A roller conveyor for steel sheets stands on four legs, and this piece joins a leg to the frame above it.

The leg is a folded steel channel with 4 mm walls, 125 mm wide along the conveyor and 60 deep, open toward the conveyor's middle. The frame's side member is an aluminium profile 60 mm wide, flush with the leg's outer face. It has a T-slot for M8 nuts along the middle of its underside, 30 mm in from that face. Fitters must be able to undo the joint from below with the leg in place.

Conveyor and sheet weigh about 500 kg together, so count on 1.25 kN a leg. Dry workshop, 120 pieces a year.

The load goes straight down from the profile into the channel's walls, so the piece only has to spread it and hold two screws. A flat plate of 8 mm S235, laser-cut and welded on the leg's top, does both.

It is 60 deep, like the leg and the profile. Along the conveyor it is 200 long, because the screws must stand outside the channel to be reached from below. Their 9 mm holes are 84 mm either side of the leg's centre, 30 mm in, under the slot. A 13 mm screw head then clears the leg by 15 mm, enough for the weld and a key. The T-slot lets the leg slide along the frame before the screws are tightened.

The part in CadQuery (millimetres):

```python
"""Leg head."""

import cadquery as cq


def pair(half, middle=0):
    return middle - half, middle + half


CLEAR = {4: 4.5, 5: 5.5, 6: 6.6, 8: 9, 10: 11, 12: 13.5, 16: 18}  # ISO 273 medium, but M16 is 0.5 wider
SIDE_W = 60
LEG_DEPTH = 60
LEG_PLATE_T = 8
LEG_HEAD = 200
LEG_HEAD_SCREWS = pair(84)

plate = (
    cq.Workplane("XY")
    .box(LEG_DEPTH, LEG_HEAD, LEG_PLATE_T, centered=(False, True, False))
    .edges("|Z")
    .fillet(5)
)
screws = (
    cq.Workplane("XY")
    .pushPoints([(SIDE_W / 2, y) for y in LEG_HEAD_SCREWS])
    .circle(CLEAR[8] / 2)
    .extrude(LEG_PLATE_T)
)

result = plate.cut(screws)
```
